This housing keeps the drive electronics of an outdoor tracked carrier dry; 200 are needed a year. Datum: the rear face and top of a 50 mm cross tube, on the centreline. The housing rests on the tube and on two bearers with fixings at x 30 and 150, y ±125. Room is 368 mm long (x -170 to 198), 400 wide and 100 high.

Inside stand a motor driver (x -99, fixings 70 × 196), a contactor (x -13, y 42, fixings 56 apart), a fuse block (x 37, y 84, 52 apart) and a circuit board (x 13, y -32, 101 × 71). Each side takes sockets M20, M25 and M16 at x -120, 5 and 130, heights 51.5, 33 and 20. A 30 × 80 mm cable duct with 2 mm walls joins the rear, centred 43 mm up. A lid closes the top.

At 200 a year a folded box beats any tool-made housing, and 1.5 mm DC01 bends and welds cleanly. It is 330 × 300 mm and 83 high, which brings the walls level with the top of the duct. Floor and four walls come from one laser-cut blank, and the corner seams are welded tight against rain.

Screws through the floor would leak, so units and bearers are held by pressed-in studs: twelve 4 mm holes for these, and four of 4.2 mm for the board's standoffs.

The socket holes are 0.3 mm over their threads, and the same three go through both side walls. The rear window is 26 × 66 mm, as wide as the duct's inside but lower, so the duct's end is welded to a full face of sheet. The walls end plain at the top; a separate flat rim is welded there for the lid.

CAD program (CadQuery, mm):

```python
"""Control box: x rearward, y to the right, z up.

The solid's origin is the middle of the floor's underside, 15 mm behind the brief's datum.
The constants count from the machine's own origin, where that datum lies at x 310, z 242.
"""

import cadquery as cq

CLEARANCE = 192
TUBE = 50
TUBE_X = (-418, 285)
TOP = CLEARANCE + TUBE
BEARER_L = 180
BEARER_Y = 125
BEARER_PITCH = 120
SHEET_T, TRAY_EAR, TRAY_GAP, PANEL_PLAY = 1.5, 8, 0.2, 0.3
BOX_X = 325
BOX_L = 330
BOX_W = 300
BOX_H = 83
BEARER_X = TUBE_X[1] + (TUBE + BEARER_L) / 2
FLOOR_Z = TOP + SHEET_T
DUCT_W, DUCT_H, DUCT_WALL, DUCT_WINDOW_H = 30, 80, 2, 66
SWITCH_Z = TOP + BOX_H - DUCT_H / 2
DRIVER_X = 211
DRIVER_PITCH, DRIVER_POSTS = (70, 196), (190, 42)
PHASE_Z = 275
FEEDBACK_Z = 262
POST_Z = FLOOR_Z + 55
TAB = (14, 10, 30)
CONTACTOR = (297, 42)
CONTACTOR_STUDS = [(CONTACTOR[0] + s * 28, CONTACTOR[1]) for s in (-1, 1)]
FUSES = (347, 84)
FUSES_STUDS = [(FUSES[0] + s * 26, FUSES[1]) for s in (-1, 1)]
BOARD = (323, -32)
BOARD_PITCH = (101, 71)
SOCKETS = {"Battery": (DRIVER_POSTS[0], POST_Z - TAB[1] / 2, 20, 30, 32), "Motor": (315, PHASE_Z, 25, 38, 45), "Signal": (440, FEEDBACK_Z, 16, 24, 25)}


def corners(length, width, x=0.0, y=0.0):
    return [(x + i * length / 2, y + j * width / 2) for i in (-1, 1) for j in (-1, 1)]


def folded(plane, size, height, thickness):
    """The section of a sheet that is folded alike on both sides."""
    t, half = thickness, size / 2
    return (
        cq.Workplane(plane)
        .moveTo(-half, height)
        .lineTo(-half, 2 * t)
        .tangentArcPoint((2 * t, -2 * t), relative=True)
        .lineTo(half - 2 * t, 0)
        .tangentArcPoint((2 * t, 2 * t), relative=True)
        .lineTo(half, height)
        .lineTo(half - t, height)
        .lineTo(half - t, 2 * t)
        .tangentArcPoint((-t, -t), relative=True)
        .lineTo(-half + 2 * t, t)
        .tangentArcPoint((-t, t), relative=True)
        .lineTo(-half + t, height)
        .close()
    )


def tray(length, width, height):
    """A folded box, open upward, floor on z = 0. Ears close the corners."""
    t = SHEET_T
    box = cq.Workplane("XY")
    for plane, size, span in (("XZ", length, width), ("YZ", width, length)):
        sheet = folded(plane, size, height, t).extrude(span / 2 - 2 * t, both=True)
        ears = (
            cq.Workplane(plane)
            .pushPoints([(s * (size - t) / 2, (height + TRAY_EAR) / 2) for s in (-1, 1)])
            .rect(t, height - TRAY_EAR)
            .extrude(span / 2 - t - TRAY_GAP, both=True)
        )
        box = box.add(sheet.union(ears))
    return box.combine()


DRIVER_STUDS, BOARD_HOLES, BOX_STUDS = corners(*DRIVER_PITCH, DRIVER_X), corners(*BOARD_PITCH), corners(BEARER_PITCH, 2 * BEARER_Y, BEARER_X)
FLOOR_STUDS, STANDOFFS = DRIVER_STUDS + CONTACTOR_STUDS + FUSES_STUDS, [(BOARD[0] + x, BOARD[1] + y) for x, y in BOARD_HOLES]
FLOOR_HOLES = {4: FLOOR_STUDS + BOX_STUDS, 4.2: STANDOFFS}


def duct_window():
    return (
        cq.Workplane("YZ", origin=(BOX_L / 2, 0, SWITCH_Z - TOP))
        .rect(DUCT_W - 2 * DUCT_WALL, DUCT_WINDOW_H)
        .extrude(-SHEET_T)
        .edges("|X")
        .fillet(2)
    )


box = tray(BOX_L, BOX_W, BOX_H)  # corner seams and reliefs are welded tight; drawn as folded
for size, places in FLOOR_HOLES.items():
    box = box.cut(
        cq.Workplane("XY")
        .pushPoints([(x - BOX_X, y) for x, y in places])
        .circle(size / 2)
        .extrude(SHEET_T)
    )
for x, z, size, _, _ in SOCKETS.values():
    box = box.cut(
        cq.Workplane("XZ", origin=(x - BOX_X, 0, z - TOP))
        .circle((size + PANEL_PLAY) / 2)
        .extrude(BOX_W / 2, both=True)
    )
box = box.cut(duct_window())

result = box
```
